- 400 a year are needed of this rear wall for a sealed air box. The box feeds a filter in the side cabinet of a cleanroom air shower.
- The box is closed and leak-tested at 1500 Pa on the bench, then set into the cabinet.
- Datum: middle of the filter; mm.
- Side and top walls, 0.91 thick, end against this part. Their outer faces lie at ±300, with the top at +300. From -345 they taper to ±70 at -613, then run straight to -643.
- At -643 the box stands on a deck, whose tongue under this wall is 152 wide.
- The cabinet's flat outer skin lies directly behind.
- Room: ±343 across, up to +365.
- Air inside is up to 625 Pa above the room (375 for the jets, 250 for a spent filter), at 10 to 35 °C.

The cabinet's skin could have closed the box, but then the box could not be leak-tested on the bench. So it gets a back of its own.

In service the air presses this plate outward with about 625 Pa x 0.49 m² = 306 N. The skin directly behind takes that. In the leak test nothing stands behind the plate, and 1500 Pa x 0.49 m² = 735 N press on it. Reckoned as a strip 600 wide, held along both sides, it bulges by about 3 mm, or somewhat more where the walls give, and its edges see about 105 MPa. DC01 yields at 140 MPa or more, so the plate springs back and needs no more stiffness. I make it flat, without folds, from 0.91 mm sheet.

The material is uncoated DC01. Zinc would boil in the seam weld and leave pores, and a pore here leaks unfiltered air. Primer follows the leak test, and paint comes with the cabinet.

The outline follows the box walls and stands 6 mm outside them at the sides and top, and about 4.5 along the taper. This gives the weld a ledge along sides, taper and top. At the foot it makes the plate 152 wide, the same as the deck's tongue. The plate is laser-cut and needs no other forming.

CAD program (OpenSCAD, mm):

```openscad
// Box back. x and z run from the filter's middle; y = 0 is the face that the box walls end against.

$fn = 96;

THIN = 0.91;
SEAT_W = 30;
SEAM_LOW = 662;
LOWER_DECK = SEAM_LOW + SEAT_W;
FILTER_Z = 1335;
BOX_HALF = 300;
HOPPER_TOP = -345;
HOPPER_HALF = 70;
HOPPER_NECK = 30;
BOX_RIMS = [3, 6];

// Extrudes an x, z section from y = 0 towards +y.
module prism(amount) {
    translate([0, amount, 0])
        rotate([90, 0, 0])
            linear_extrude(amount)
                children();
}

// Half the outline of the filter box and its hopper, about the filter's middle.
function box_line(rim = 0) =
    let (foot = LOWER_DECK - FILTER_Z)
    [
        [HOPPER_HALF + rim, foot],
        [HOPPER_HALF + rim, foot + HOPPER_NECK],
        [BOX_HALF + rim, HOPPER_TOP],
        [BOX_HALF + rim, BOX_HALF + rim]
    ];

module box_outline(line) {
    polygon(concat(
        line,
        [for (i = [len(line) - 1 : -1 : 0]) [-line[i][0], line[i][1]]]
    ));
}

module box_plate(line, t) {
    prism(t) box_outline(line);
}

box_plate(box_line(BOX_RIMS[1]), THIN);
```
